Four flat quadcopter arms, 3 mm thick, meet at the middle of the craft under its floor, and this part holds their inner ends up against it. Measured from the centre, one M2 screw for each arm passes up at (±10, ±10) mm, with its 3.8 mm head below this part and a pull of about 600 N when tight. From its screw each arm runs outwards at 34° to the crosswise axis, to a motor 44 mm away that lifts with 3 N. A loose 8 mm square block at the centre, between the arm roots, must not fall out. The craft lands on hard ground and wet grass. The yearly need is 500.

The part only has to press under four arm roots and close the space below the centre block, so it is an X rather than a full rectangle. It is routed from 2 mm phenolic laminate, about 34 x 30 mm overall.

Each lobe reaches some 6.5 mm past its screw along the arm, which supports the root on both sides of the hole. Between the lobes the outline draws in to 18 mm along the craft and 28 mm across. That still covers the 8 mm block fully.

The four holes are 2.2 mm, a clearance fit, because this plate need not locate the arms. Under a screw head the laminate carries about 600 / 7.5 = 80 MPa flatwise, which it bears without a washer.

CAD program (CadQuery, mm):

```python
"""Clamp plate."""

import cadquery as cq

CLAMP_T = 2.0
SCREW_HOLE = 2.2
STACK = 20.0  # the arm screws, and the nuts in the craft's floor that take them, stand on the 20 x 20 mm M2 pattern of flight controllers
CORNERS = [(1, -1), (-1, -1), (-1, 1), (1, 1)]
NUTS = [(sx * STACK / 2, sy * STACK / 2) for sx, sy in CORNERS]
CLAMP_QUARTER = [(13, 0, 20), (17.3, 12.2, 2.6), (12.5, 16, 3.4), (0, 7.2, 8)]
CLAMP_OUTLINE = [(x, -y, r) for x, y, r in CLAMP_QUARTER[:0:-1]] + CLAMP_QUARTER


def whole(half):
    """All corners of an outline that is symmetric about the y axis."""
    return half + [(-x, y, r) for x, y, r in reversed(half) if x]


def rounded(corners):
    """The face inside a list of corners, each rounded to its radius."""
    points = [corner[:2] for corner in corners]
    sketch = cq.Sketch().polygon(points + points[:1])
    for x, y, radius in corners:
        nearest = cq.selectors.NearestToPointSelector((x, y, 0))
        sketch = sketch.reset().vertices(nearest).fillet(radius)
    return sketch.reset()


result = (
    cq.Workplane("XY")
    .placeSketch(rounded(whole(CLAMP_OUTLINE)))
    .extrude(CLAMP_T)
    .faces(">Z")
    .workplane(origin=(0, 0, 0))
    .pushPoints(NUTS)
    .hole(SCREW_HOLE)
)
```
